Please design one pin for two joints of the operating levers on our 6 kV switches. Eight go into each station, 480 a year.

Joint A is the lever's pivot. From the outer face of the first lug, the parts lie at 0 to 4 mm (lug), 4.5 to 12.5 (lever) and 13 to 17 (second lug). Both lugs are welded in place and painted. The lug holes are 12.4 mm, the lever's 12.2 mm.

Joint B links the lever to its drive rod. The lever lies at 0 to 8 mm, the rod at 8.5 to 16.5, with holes of 12.2 and 12.3 mm. This joint passes through a slot in a steel wall during the throw. The slot leaves 8 mm before the lever's face and 24 mm beyond it.

Both joints turn through 90° by hand. The rod force reaches 1.2 kN, and the pivot takes up to 1.6 kN. The pin must come out for service. The surroundings are unheated and damp.

Both joints are 17 mm thick with their play, so one pin length can serve them. It is turned from C45, which is harder than mild steel and suits a pin that rubs in its holes, and then zinc plated against damp.

The diameter is 12 mm. Joint B is the harder case, because lever and rod lie side by side with their middles 8.5 mm apart. The moment is at most 1200 x 8.5 = 10.2 N m, or 60 MPa on a modulus of 170 mm³. At the pivot the two lugs support the pin on both sides of the lever.

A head 18 mm across and 3 mm thick stops one end. At 17.5 mm a groove 10 mm in diameter takes an E-clip, which comes off for service. The shank ends at 21.5 mm, leaving a shoulder beyond the clip. In the slot that keeps 5 mm free at the head and 2.5 mm at the tip.

The pivot sets the place of the groove. The lugs are fixed and already measure 17 mm over their outer faces, so the play beside the lever does not help the pin. With the groove at 17 mm the clip, 1.2 mm thick in a groove of 1.25 mm, would have only 0.05 mm to spare, which the paint on the lugs can take up. At 17.5 mm it has 0.55 mm.

The model, in CadQuery:

```python
"""Lever pin."""

import cadquery as cq

PIN_D = 12
PIN_CHAMFER = 0.5
PIN_HEAD = (18, 3)
CRANK_T = 8
ROD_T = 8
PLAY = 0.5
GROOVE_D = 10
E_CLIP = {6: (12, 0.7), 10: (20, 1.2)}  # by groove: outside, thickness

# The third play leaves room for the paint on the lugs
PIN_GRIP, CLIP_GROOVE_W = CRANK_T + ROD_T + 3 * PLAY, E_CLIP[GROOVE_D][1] + 0.05
length = PIN_GRIP + 4

pin = cq.Workplane("XY").circle(PIN_D / 2).extrude(length).faces(">Z").chamfer(PIN_CHAMFER)
groove = (
    cq.Workplane("XY", origin=(0, 0, PIN_GRIP))
    .circle(PIN_D / 2)
    .circle(GROOVE_D / 2)
    .extrude(CLIP_GROOVE_W)
)
head = cq.Workplane("XY").circle(PIN_HEAD[0] / 2).extrude(-PIN_HEAD[1])

result = pin.cut(groove).union(head)
```
